Under the solvent valves in our synthesizer's rear bay we need a drip tray. You design its floor and two long sides; two flat end walls, 1 mm thick, are drawn separately and close it.

Measure x forward from the machine's back, y from its left side and z from the bay's floor. The free floor runs from x 12 to 171 and y 8 to 388. The joints that may drip lie above x 100 to 167, y 32 to 382. The waste's pipe union crosses the left end at x 24 to 36, with its underside at z 14.5; its inner joint, at y 17, may drip too. The valves' mounting plate ends at z 16.5.

The tray should hold at least 0.6 litre of DMF or piperidine solution. A leak sensor, 20 mm across and 12 high, stands on its floor and stops the machine. People mop the tray out from the rear with a cloth. We build 50 a year.

The room decides the size. With its end walls the tray is 377 x 157 mm, which fills the free floor with about 1 mm or more to spare lengthwise and reaches past every joint. The walls are 14 mm high and pass 0.5 mm under the union. Inside, that gives 375 x 155 x 13 mm, or 0.75 litre.

The material is 304 stainless, which stands DMF and piperidine without a coating that a cloth could wear through. The load is under 1 kg on a flat floor, so 1 mm sheet is enough.

The piece is a plain channel: laser-cut, with two bends of 1 mm inside radius, which leave no sharp corner along the sides to mop. It is 375 mm long, and the end walls are welded against its open ends. Both seams, each about 180 mm long, must be tight over their whole length. Folding the ends up from the same sheet would need less weld, four corners of 14 mm, but would leave a hole at the foot of each, where two bends meet, and that is hard to close in 1 mm sheet. The tray is passivated after welding.

As cut, the rims could slice a hand that mops. So both long edges of the channel's blank are brushed to a radius of 0.3 mm, on both faces, before it is bent; the program draws them square. The blank's short edges stay square for the weld. The end walls' designer is asked to have their top edges brushed to the same radius before they are welded on.

The part in build123d (millimetres):

```python
"""Valve tray, without its end walls.

The origin is the middle of its underside, which lies at x 92, y 198, z 0 in the machine. Here x runs along the tray, toward the machine's right, and y toward its back.
"""

from build123d import *

Y = Vector(0, 1, 0)
Z = Vector(0, 0, 1)
SHEET = 1.5
PAN_T = 1
VALVE_TRAY = (377, 157, 14)


def block(x0, x1, y0, y1, z0, z1, mode=Mode.ADD):
    with Locations((x0, y0, z0)):
        Box(x1 - x0, y1 - y0, z1 - z0, align=Align.MIN, mode=mode)


def fold(start, end, out, up, flange=0, t=SHEET):
    """A square bend of inside radius t along the outside corner start to end, with its flange. The sheet runs out to the corner, then up."""
    start, end = Vector(start), Vector(end)
    with BuildSketch(Plane(start, out, out.cross(up))) as section:
        with Locations((-2 * t, 2 * t)):
            Circle(2 * t)
            Circle(t, mode=Mode.SUBTRACT)
            Rectangle(2 * t, 2 * t, align=(Align.MIN, Align.MAX), mode=Mode.INTERSECT)
        if flange:
            with Locations((-t, 2 * t)):
                Rectangle(t, flange - 2 * t, align=Align.MIN)
    extrude(section.sketch, (end - start).length, dir=(end - start).normalized())


size = VALVE_TRAY

(length, width, height), t = size, PAN_T
end, side = length / 2 - t, width / 2
with BuildPart() as pan:
    block(-end, end, 2 * t - side, side - 2 * t, 0, t)
    for k in (-1, 1):
        fold((-end, k * side, 0), (end, k * side, 0), Y * k, Z, height, t)  # the rim is drawn square; the blank's long edges are brushed to a radius of 0.3 before it is bent

result = pan.part
```
